Needed: 800 fingertips a year for a prosthetic hand, four to a hand. Each is the hard core under a soft cover.

Measure from the middle joint's axis, x toward the tip.

- It is bonded onto a metal tang, 6 x 6 mm, that ends at x 17. A 2 mm cross pin, 10 mm long, secures it at x 13.5. The pin must not work its way out.
- Behind it, the neighbouring segment ends in a round nose of 6.8 mm radius about the joint. The tip bends through 80° without touching it.
- A silicone cover is pulled on from the front as far back as x 9. It is moulded 1.3 mm thick, and 0.3 mm a side too small for a core that lies 1 mm under the finger's surface. It must stay on when the pad drags over an object.
- Load on the pad at x 30: 25 N backward or 30 N sideways.
- With its cover it may reach x 45.
- Keep the mass low, since springs must lift the finger.

The core is sintered in PA12: a free shape with a square socket, light enough for weak return springs.

The socket is 6.2 mm square, so epoxy fills 0.1 mm round the tang. Its mouth is a little wider to lead the tang in. Sideways, 30 N at x 30 puts about 530 N mm on the 9.4 mm of tang that is gripped. The peak pressure is 6 x 530 / (6 x 9.4²) = 6 MPa, plus a little for the direct push.

The cross pin lies wholly inside the 12 mm wide core, and the cover shuts it in. From x 9 on, the core is 1 mm smaller than the finished finger. The cover is stretched over it by 0.3 mm a side, and a ring 1.5 mm wide and 0.25 mm high bites into the cover.

The end droops toward the palm, so the pad meets an object with its broad face. With its cover it reaches x 41. A 5.8 mm hole follows the droop inside to save mass; its powder leaves through the socket. A hollow of 7.4 mm radius clears the neighbour's nose.

CAD program (CadQuery, mm):

```python
"""Tip segment."""

import math
import cadquery as cq

SNUG = 0.1  # a side, in printed pockets
LINK_PIN_D = 2
BARB = 0.25
FORK_W = 6
TANG_END, TANG_H, TANG_PIN_X = 17, 6, 13.5
NOSE_R = 6.8
COVER_FROM, COVER_WALL, BARB_X = 9, 1, (16, 17.5)
TIP_ROWS = [
    (4, -7, 7, -6.8, 6.9, 3.2),
    (10, -7, 7, -7, 6.8, 3),
    (17, -6.8, 6.8, -7.2, 6.6, 2.8),
    (24, -6.9, 6.9, -7.8, 6, 2.6),
    (30, -6.8, 6.8, -10, 3.4, 2.4),
    (35, -6.2, 6.2, -11.4, 0.4, 2.3),
]
TIP_DOME, TIP_DROOP = 6, -1.8
TIP_CORE_D, TIP_CORE_L, TIP_CORE_DIP = 5.8, 18, 16


def polar(r, angle):
    return r * math.cos(math.radians(angle)), r * math.sin(math.radians(angle))


def block(x0, x1, y0, y1, z0, z1):
    return cq.Workplane("XY", origin=(x0, y0, z0)).box(x1 - x0, y1 - y0, z1 - z0, centered=False)


def slot(x0, x1, width, z0, z1):
    return block(x0, x1, -width / 2, width / 2, z0, z1)


def section_point(row, angle):
    x, y0, y1, z0, z1, n = row
    c, s = polar(1, angle)
    r = (abs(c) ** n + abs(s) ** n) ** (-1 / n)
    y, z = (y0 + y1 + (y1 - y0) * r * c) / 2, (z0 + z1 + (z1 - z0) * r * s) / 2
    return cq.Vector(x, y, z)


def section(row, points):
    spots = [section_point(row, 285 + 360 * k / points) for k in range(points)]
    edge = cq.Edge.makeSpline(spots, periodic=True, parameters=list(range(points + 1)))
    return cq.Wire.assembleEdges([edge])


def evened(rows, count):
    """Rows at even steps, on curves that pass through the given ones and never overshoot them."""
    pairs = list(zip(rows, rows[1:]))
    steps = [math.hypot(b[0] - a[0], max(abs(b[i] - a[i]) for i in range(1, 5))) for a, b in pairs]
    rates = [[(v - u) / h for u, v in zip(a, b)] for (a, b), h in zip(pairs, steps)]
    slopes = [rates[0]]
    for before, after in zip(rates, rates[1:]):
        slopes.append([2 * p * q / (p + q) if p * q > 0 else 0 for p, q in zip(before, after)])
    slopes.append(rates[-1])
    out = []
    for i in range(count):
        run, k = i * sum(steps) / (count - 1), 0
        while k < len(steps) - 1 and run > steps[k]:
            run, k = run - steps[k], k + 1
        t, columns = run / steps[k], zip(rows[k], rows[k + 1], slopes[k], slopes[k + 1])
        ease, bow = t * t * (3 - 2 * t), run * (1 - t)
        out.append([a + (b - a) * ease + bow * ((1 - t) * p - t * q) for a, b, p, q in columns])
    return out


def body(rows, count=16, points=24):
    return cq.Solid.makeLoft([section(row, points) for row in evened(rows, count)])


def inset(row, wall):
    return (row[0], row[1] + wall, row[2] - wall, row[3] + wall, row[4] - wall, *row[5:])


def domed(rows, wall, depth, droop=0):
    """The rows less a wall, closed by a dome beyond the last one."""
    rows = [inset(row, wall) for row in rows]
    x, y0, y1, z0, z1, n = rows[-1]
    for angle in (20, 40, 55, 70, 82):
        size, rise = polar(1, angle)
        y, z = (y0 + y1) / 2, (z0 + z1) / 2 + droop * rise
        wide, high = size * (y1 - y0) / 2, size * (z1 - z0) / 2
        rows.append((x + (depth - wall) * rise, y - wide, y + wide, z - high, z + high, n))
    return rows


def tip_body(wall):
    return cq.Workplane(obj=body(domed(TIP_ROWS, wall, TIP_DOME, TIP_DROOP), 24))


def cover_core(shape, barb_x):
    """What a cover is stretched over, with the ring that keeps it on."""
    ring = shape(COVER_WALL - BARB).intersect(block(*barb_x, -12, 12, -12, 12))
    return ring.union(shape(COVER_WALL))


tip = tip_body(0).intersect(block(0, COVER_FROM, -12, 12, -12, 12))
tip = tip.union(cover_core(tip_body, BARB_X))

# room for the first segment's nose
nose = cq.Workplane("XZ").circle(NOSE_R + 0.6).extrude(12, both=True)
below = (
    cq.Workplane("XZ")
    .polyline([(0, 0), (0, -12), (NOSE_R + 1.6, -12), (NOSE_R + 0.6, 0)])
    .close()
    .extrude(12, both=True)
)
tip = tip.cut(nose.union(below))

tip = tip.cut(slot(0, TANG_END, FORK_W + 2 * SNUG, -TANG_H / 2 - SNUG, TANG_H / 2 + SNUG))
tip = tip.cut(slot(0, NOSE_R + 0.8, FORK_W + 0.8, -TANG_H / 2 - 0.5, TANG_H / 2 + 0.5))  # lead-in

along, up = polar(1, -TIP_CORE_DIP)
core_plane = cq.Plane(origin=(TANG_END, 0, 0), xDir=(0, 1, 0), normal=(along, 0, up))
tip = tip.cut(
    cq.Workplane(core_plane).workplane(offset=-1).circle(TIP_CORE_D / 2).extrude(TIP_CORE_L + 1)
)

tip = tip.cut(
    cq.Workplane("XZ")
    .center(TANG_PIN_X, 0)
    .circle(LINK_PIN_D / 2 + SNUG)
    .extrude(12, both=True)
)

result = tip
```
